- A robot's wire bundles have to be held at six places inside the arm, so that their moving loops don't drag on the plugs. One part should serve all six.
- Bundle: up to 8.8 mm thick, held by an ordinary cable tie. It may lie on either side of the part.
- Seat at each place: a flat metal face, as small as 11 mm across, with one M3 screw. The screw is in the middle of the smallest face, but at one place, beside a motor, it is only 3.5 mm from the face's outer edge and 7.5 mm from the motor's side. The screw's head is 5.5 mm wide and 3 mm high.
- The bundle must not rub on that screw head.
- The tie must not slide off when the loop tugs.
- Number needed: 4,800 a year.
- Dry inside, with some grease about.

With one screw and one tie, the simplest shape is a small angle: a foot under the screw and an upright for the tie. I cut it by laser from 1 mm DC01 steel and bend it once. It is then tumbled, because wires touch its edges, and zinc plated.

The upright is 12 mm wide and 14 mm high, with a window of 6 x 3 mm near its top. The tie passes through the window and over the 3 mm bridge above it, so it can't slip off. An 8.8 mm bundle centred 11.5 mm above the seat has its underside at 7.1 mm. The screw head ends at 4 mm, which leaves 3.1 mm between them.

The upright's inner face is 5 mm from the screw's centre, so the head fits with 2.25 mm to spare. The foot ends 3.5 mm beyond the centre on the other side, flush with the edge of the face beside the motor. There the upright's back, 6 mm from the centre, leaves 1.5 mm to the motor, enough for the strap of a tie, which is 1 to 1.3 mm thick. The free corners have 3 mm radii.

The model, in FreeCAD:

```python
"""Tie bracket."""

import math

import FreeCAD as App
import Part
from FreeCAD import Vector

CLEAR = {2.5: 2.9, 3: 3.4, 4: 4.5, 5: 5.5, 8: 9}

t, wide, toe, heel, high = 1, 12, 3.5, 6, 14
holes = ((0, 0),)
window = (6, 3)
slots = (0,)

# The inside and outside of the bend share a centre
bend = Vector(2 * t - heel, -wide / 2, 2 * t)
diagonal = Vector(-math.sqrt(0.5), 0, -math.sqrt(0.5))

p1 = Vector(toe, -wide / 2, 0)
p2 = Vector(toe, -wide / 2, t)
p3 = bend + Vector(0, 0, -t)
p4 = bend + Vector(-t, 0, 0)
p5 = Vector(t - heel, -wide / 2, high)
p6 = Vector(-heel, -wide / 2, high)
p7 = bend + Vector(-2 * t, 0, 0)
p8 = bend + Vector(0, 0, -2 * t)

profile = Part.Wire([
    Part.LineSegment(p1, p2).toShape(),
    Part.LineSegment(p2, p3).toShape(),
    Part.Arc(p3, bend + diagonal * t, p4).toShape(),
    Part.LineSegment(p4, p5).toShape(),
    Part.LineSegment(p5, p6).toShape(),
    Part.LineSegment(p6, p7).toShape(),
    Part.Arc(p7, bend + diagonal * (2 * t), p8).toShape(),
    Part.LineSegment(p8, p1).toShape(),
])
bracket = Part.Face(profile).extrude(Vector(0, wide, 0))

# Round the corners of the toe and of the upright's top
corners = [
    e for e in bracket.Edges
    if abs(abs(e.CenterOfMass.y) - wide / 2) < 1e-4
    and (abs(e.CenterOfMass.x - toe) < 1e-4 or abs(e.CenterOfMass.z - high) < 1e-4)
]
bracket = bracket.makeFillet(3, corners)

for x, y in holes:
    bracket = bracket.cut(Part.makeCylinder(CLEAR[3] / 2, t, Vector(x, y, 0)))

# Where a tie passes through the bracket's upright: across, and below its top
for y in slots:
    slot = Part.makeBox(t, window[0], window[1], Vector(-heel, y - window[0] / 2, high - 3 - window[1]))
    slot = slot.makeFillet(1, [e for e in slot.Edges if e.BoundBox.XLength > t / 2])
    bracket = bracket.cut(slot)

result = bracket
Part.show(result)
```
